Rear cap of a servo motor, over its encoder. Datum: axis and rim plane, z rearward, y up, angles from +x seen from behind.
- It continues an 80 square outline with arms 50 wide and hollow R9 corners. A 5 mm key must pass along each corner at a radius of 45.
- Seals to a flat housing face on a 1.5 rubber gasket, squeezed by 20 %.
- M3 threads in the housing at a radius of 41.5, at 30, 120, 210 and 300°.
- Screw heads 7 across, reaching z = 4, at the same radius, at 60, 150, 240 and 330°.
- Inside: a board 46 across; wires loop back to z = 23.1.
- Top socket centred at x = 17.5, z = 15.8: base 24.5 x 16, tail 9.9 x 9.5, M2 screws at x ± 8 reaching 3.2 into metal.
- IP67; 6,000 a year.

Heads, socket and wires ask for a shape with pockets on several sides, and at 6,000 a year a die pays for it: A380, with one slide for the socket's seat and window. Walls are 2.5 at the left, right, bottom and rear, with 0.75° of draft outside and 2° inside.

The room is 24.8 deep, 1.7 beyond the wire loop. Four pads, 1.2 high, stand on the housing under the M3 screws, so the gasket is always squeezed from 1.5 to 1.2 however hard they are tightened. Notches at the rim, 5.3 deep, clear the housing's screw heads.

The socket reaches past the end of the flat top at x = 25, so its seat runs out over the corner hollow to x = 30.5. That still leaves the key about 0.3. The window is 10.4 x 10, and the M2 holes are drilled blind, 4.6 deep, to keep water out. Three of the lobes behind the housing screws are cored to avoid thick metal; the fourth carries the socket.

CAD program (CadQuery, mm):

```python
"""Encoder cover."""

from math import cos, radians, sin
import cadquery as cq

BODY = 80
ARM = 50  # width of each flat side
HOLLOW_R, EDGE_R = 9, 2  # the corner hollows let a key reach the mounting bolts
HOUSING_END_Z = 164.5
END_Z = 193
TIE_R = 41.5  # all housing screws stand on one circle, as two mirrored pinwheels
FRONT_TIES, REAR_TIES = (30, 120, 210, 300), (60, 150, 240, 330)
DRAFT, SHELL_DRAFT, CORE_DRAFT, ROOT_R = 1, 0.75, 2, 1.5
CLEAR = {2: 2.4, 3: 3.4, 4: 4.5}  # ISO 273 clearance holes
SEAM, COVER_WALL = 1.2, 2.5
ROOM_D, BAY_W, PAD_D, LOBE_CORE_D = 70.4, 29, 6, 5
HEAD_NOTCH_R, HEAD_NOTCH_Z, SCREW_NOTCH_R, SCREW_NOTCH_Z = 4.2, 171, 3.5, 189
SEAT_Y, SEAT_X, SEAT_L, SEAT_T, SEAT_R = 40.3, 30.5, 18, 5.6, 4
LEDGE, LEDGE_Z = 0.7, 176.5
WINDOW, WINDOW_R, WINDOW_DEPTH = (10.4, 10), 2, 14
SIGNAL_AT, SIGNAL_SCREWS = (17.5, 181.5), ((-8, 0), (8, 0))
SOCKET_HOLES = {"power": (3.1, 3.7), "brake": (4.2, 4.9), "signal": (3.9, 4.6)}  # thread and drill; all blind, so that none passes a seal by
HALF = BODY / 2
COVER_Z = HOUSING_END_Z + SEAM


def polar(r, angle):
    return r * cos(radians(angle)), r * sin(radians(angle))


def around(r, angles):
    """Places on a circle."""
    return [polar(r, a) for a in angles]


def level(z):
    return cq.Workplane("XY", origin=(0, 0, z))


def roof(at, y):
    """A socket's seat on top of the motor, facing up from it."""
    return cq.Workplane(cq.Plane(origin=(at[0], y, at[1]), xDir=(1, 0, 0), normal=(0, 1, 0)))


def rounded(width, height, r):
    """A rectangle with round corners."""
    return cq.Sketch().rect(width, height).vertices().fillet(r).reset()


def body_section():
    """The square with hollow corners that frame, plate, brake housing and cover share."""
    return (
        cq.Sketch()
        .rect(BODY, BODY)
        .rarray(ARM + BODY, ARM + BODY, 2, 2)
        .face(rounded(BODY, BODY, HOLLOW_R), mode="s")
        .reset()
        .vertices(">X or <X or >Y or <Y")
        .fillet(EDGE_R)
        .reset()
    )


SIGNAL_ROOF = roof((SIGNAL_AT[0], SIGNAL_AT[1] - COVER_Z), SEAT_Y)


def cover_room():
    """The cover's inside at its rim: round, with a bay in each flat side but the top, which carries the socket."""
    reach = HALF - COVER_WALL
    return (
        cq.Sketch()
        .circle(ROOM_D / 2)
        .face(rounded(2 * reach, BAY_W, 2.5))
        .push([(0, -reach / 2)])
        .face(rounded(BAY_W, reach, 2.5))
        .reset()
        .clean()
    )


def corner_notches(angles, r):
    """Takes the corner off four lobes, round a screw."""
    x, y = polar(TIE_R, angles[0])
    x, y = x - r + HOLLOW_R, y - r + HOLLOW_R
    return (
        cq.Sketch()
        .push([(x, y), (-y, x), (-x, -y), (y, -x)])
        .face(rounded(2 * HOLLOW_R, 2 * HOLLOW_R, r))
        .reset()
    )


def cover_seat():
    """The encoder socket's seat: a pad on half of the top, which runs out over the corner hollow."""
    length, middle = END_Z - COVER_Z, SIGNAL_AT[1] - COVER_Z
    pad = (
        level(middle - SEAT_L / 2)
        .moveTo(SIGNAL_AT[0], SEAT_Y - SEAT_T)
        .rect(SEAT_X - SIGNAL_AT[0], 2 * SEAT_T, centered=False)
        .extrude(SEAT_L, taper=DRAFT)
        .faces(">X")
        .edges("|Y")
        .fillet(SEAT_R)
    )
    strip = (
        level(0)
        .moveTo(0, HALF - EDGE_R)
        .rect(ARM / 2 - 0.5, 2 * SEAT_T, centered=False)
        .extrude(length, taper=SHELL_DRAFT)
    )
    above = (
        cq.Workplane("XY")
        .box(2 * BODY, BODY, 4 * length, centered=(True, False, True))
        .translate((0, SEAT_Y, 0))
    )
    return pad.union(strip).cut(above)


def hollow_relief():
    """Ahead of the seat the corner hollow is a little deeper, and ends at a ledge."""
    side, top = ARM / 2 - LEDGE, SEAT_Y - SEAT_T + 0.3
    return (
        level(0)
        .moveTo(side + HOLLOW_R, side)
        .lineTo(side + ARM / 2, side)
        .lineTo(side + ARM / 2, top)
        .lineTo(side, top)
        .lineTo(side, side + HOLLOW_R)
        .tangentArcPoint((side + HOLLOW_R, side), relative=False)
        .close()
        .extrude(LEDGE_Z - COVER_Z, taper=DRAFT)
    )


def cover_shell():
    """The encoder cover as it is cast; its origin is in the plane of the rim."""
    length = END_Z - COVER_Z
    shell = level(0).placeSketch(body_section()).extrude(length, taper=SHELL_DRAFT)
    shell = shell.union(cover_seat()).cut(hollow_relief())
    room = (
        level(0)
        .placeSketch(cover_room())
        .extrude(length - COVER_WALL, taper=CORE_DRAFT)
        .faces(">Z")
        .edges()
        .fillet(ROOT_R / 2)
    )
    shell = shell.cut(room)
    # Notches: at the rim for the heads of the housing screws, at the rear for its own
    shell = shell.cut(
        level(HEAD_NOTCH_Z - COVER_Z)
        .placeSketch(corner_notches(REAR_TIES, HEAD_NOTCH_R))
        .extrude(COVER_Z - HEAD_NOTCH_Z, taper=-CORE_DRAFT)
    )
    shell = shell.cut(
        level(SCREW_NOTCH_Z - COVER_Z)
        .placeSketch(corner_notches(FRONT_TIES, SCREW_NOTCH_R))
        .extrude(END_Z - SCREW_NOTCH_Z, taper=-CORE_DRAFT)
    )
    # Pads under the screws limit the gasket's squeeze
    shell = shell.union(
        level(0)
        .pushPoints(around(TIE_R, FRONT_TIES))
        .circle(PAD_D / 2)
        .extrude(-SEAM, taper=5)
    )
    # The lobes behind the housing screws are cored, but for the one that carries the socket
    shell = shell.cut(
        level(HEAD_NOTCH_Z - COVER_Z)
        .pushPoints(around(TIE_R, REAR_TIES[1:]))
        .circle(LOBE_CORE_D / 2)
        .extrude(END_Z - HEAD_NOTCH_Z - COVER_WALL, taper=CORE_DRAFT)
    )
    return shell.cut(
        SIGNAL_ROOF
        .placeSketch(rounded(*WINDOW, WINDOW_R))
        .extrude(-WINDOW_DEPTH, taper=CORE_DRAFT)
    )


thread, drill = SOCKET_HOLES["signal"]
cover = (
    cover_shell()
    .copyWorkplane(level(END_Z - COVER_Z))
    .pushPoints(around(TIE_R, FRONT_TIES))
    .hole(CLEAR[3])
    .copyWorkplane(SIGNAL_ROOF)
    .pushPoints(SIGNAL_SCREWS)
    .hole(2, thread)
    .copyWorkplane(SIGNAL_ROOF)
    .pushPoints(SIGNAL_SCREWS)
    .hole(1.6, drill)
)

result = cover
```
